A coil spring presses each drive wheel of a warehouse vehicle to the floor, and this part locates the spring's upper end under a steel flange. The flange is 4 mm thick with an 8 mm reamed hole, and another plate lies flat on top of it. Taking the hole's axis as datum, the flange's bend begins 9 mm to one side, with a 4 mm inside radius. The spring is 22 mm outside and 16 mm inside, is 70 mm long when fitted, and stands on an arm 73.5 mm below the flange. It pushes with 62 to 252 N as the arm swings 3.3° each way. 800 a year, for dry indoor use.

The spring pushes this peg into its seat, so it only has to stay put when the spring is out. A press fit does that: the stem is 8.04 mm in the 8 mm hole. That is a heavy fit for this size, and the hole yields a little, so the peg goes in with a press or a screw clamp, at about 3 kN. It ends 0.2 mm below the flange's top, so the plate above lies flat.

I turn it from S235 bar in one piece. The collar is 22 mm across, like the spring, and 3.5 mm thick, which leaves the spring its 70 mm. Its back is coned down to 17 mm, because a square edge would ride on the flange's bend, which starts 9 mm from the axis. Even so, 252 N on the remaining ring of about 177 mm² is only 1.4 MPa.

The nose inside the spring is 15 mm across, half a millimetre free all round, and 7 mm long. Its tip is tapered, so that the spring finds it when it is pushed in from the side.

The model, in CadQuery:

```python
"""Spring peg. The wheel spring's upper seat; z = 0 lies under the side frame's flange"""

import cadquery as cq

FRAME_T = 4
PEG_D = 8
PEG_SEAT = 3.5
WHEEL_SPRING_D = 22
WHEEL_SPRING_WIRE = 3


def turned(profile):
    """A body of revolution about z from (radius, z) points."""
    return cq.Workplane("XZ").polyline(profile).close().revolve(360, (0, 0), (0, 1))


rim, nose, stem = WHEEL_SPRING_D / 2, WHEEL_SPRING_D / 2 - WHEEL_SPRING_WIRE - 0.5, PEG_D / 2 + 0.02

result = turned([
    (0, -PEG_SEAT - 7),
    (nose - 1.5, -PEG_SEAT - 7),
    (nose, -PEG_SEAT - 4),
    (nose, -PEG_SEAT),
    (rim, -PEG_SEAT),
    (rim, -1.5),
    (rim - 2.5, 0),
    (stem, 0),
    (stem, FRAME_T - 0.6),
    (stem - 0.4, FRAME_T - 0.2),
    (0, FRAME_T - 0.2),
])
```
